The control cabinet's stand has two leg tubes on each side, whose upper ends lean towards each other. This piece joins the tops of one such pair and carries the shelf. Datum is the front face of the stand's back rail, which the piece is welded to.

The tube tops are cut level. They are centred 173 and 247 mm forward of the datum, and each covers 70 mm across and 69 mm fore and aft. The shelf's underside is 40 mm above them and reaches 340 mm forward. Cabinet and stand weigh about 140 kg, so allow 0.7 kN on each piece, at worst right at the back rail.

The stand is a closed welded frame that lives over water for years, and the inside of its tubes can't be reached with a brush. Forty a year.

I use an 80 × 40 × 3 mm hollow section in S235, sawn square. Laid flat it fills the 40 mm under the shelf, and it is 5 mm wider than the leg tubes on each side, which gives the weld a ledge.

It is 305 mm long, so it stops 35 mm short of the shelf's front edge. The overhang from the rear tube to the back rail is about 140 mm: 0.7 kN bends it to roughly 11 MPa.

Paint won't reach inside, so the whole stand is hot-dip galvanised after welding. A closed tube is dangerous in the zinc bath. Two 20 mm holes in the underside, one over each leg tube, let air and zinc pass into the cap and out through its open front end. The back end is welded shut against the rail, and the nearer of these two starts 163 mm from it. With them alone, that end could trap air, which leaves bare steel, or pickling liquid, which bursts into steam in the bath. So there is a third 20 mm hole in the underside, centred 20 mm from the back rail. It starts 10 mm from the rail, which leaves room for the weld, and the load at the rail hardly bends the tube there. The stand is dipped with the cap's front end high: air leaves at the front, and liquid drains at the back. The shelf's two outer arms are closed at the back too and have no hole there, so the stand is tipped forward as it leaves each bath, to empty them.

CAD program (build123d, mm):

```python
"""Stand cap. z = 0 is the front face of the back rail; z runs forward and y points up."""

import math
from build123d import *

VENT_D = 20
END_VENT = 20  # from the back rail to the centre of the vent at the closed end
STAND_Y = 675
STAND_SPREAD = 105
KNEE_ANGLE = 30
KNEE_RISE = 118
CAP_TUBE = (80, 40, 3)
ARM_FRONT = 580
CAB_D = 285
CAB_Y = 600
ARM_L = CAB_Y + CAB_D - ARM_FRONT
UP = (0, 0, 1)
RIGHT = (1, 0, 0)
FORE = (0, -1, 0)
UNDER = (Align.CENTER, Align.CENTER, Align.MAX)


def tan(degrees):
    return math.tan(math.radians(degrees))


def corners(across, along):
    """A rectangular hole pattern; two holes if one pitch is 0."""
    return sorted({(i * across / 2 + 0, j * along / 2 + 0) for i in (-1, 1) for j in (-1, 1)})


def facing(origin, way=UP):
    """The plane at origin that looks along way; on a wall its y points up."""
    across = Vector(UP).cross(Vector(way))
    return Plane(origin, x_dir=across if across.length else RIGHT, z_dir=way)


def box_section(width, height, wall):
    """EN 10219 hollow section."""
    with BuildSketch() as sketch:
        RectangleRounded(width, height, 2 * wall)
        RectangleRounded(width - 2 * wall, height - 2 * wall, wall, mode=Mode.SUBTRACT)
    return sketch.sketch


def holes(points, d, plane=Plane.XY, depth=None):
    """Holes square to plane: right through, or to a depth under it."""
    with Locations(plane), Locations(*points):
        if depth:
            Cylinder(d / 2, depth, align=UNDER, mode=Mode.SUBTRACT)
        else:
            Hole(d / 2)


def mitre(z, angle, keep):
    split(bisect_by=Plane((0, 0, z), z_dir=(-tan(angle), 0, 1)), keep=keep)


def mitred_tube(section, length, start=0, end=0):
    with BuildPart() as tube:
        extrude(box_section(*section), 2 * length, both=True)
        mitre(0, start, Keep.TOP)
        mitre(length, end, Keep.BOTTOM)
    return tube.part


def cap_vents():
    """The cap's underside, and a vent over the top of each leg tube."""
    return facing((0, -CAP_TUBE[1] / 2, CAB_Y + CAB_D - STAND_Y), FORE), corners(0, 2 * round(STAND_SPREAD - KNEE_RISE * tan(KNEE_ANGLE)))


underside, vents = cap_vents()
with BuildPart() as cap:
    add(mitred_tube(CAP_TUBE, ARM_L))
    holes(vents, VENT_D, underside, CAP_TUBE[2])
    holes([(0, 0)], VENT_D, facing((0, -CAP_TUBE[1] / 2, END_VENT), FORE), CAP_TUBE[2])  # the rail closes this end

result = cap.part
```
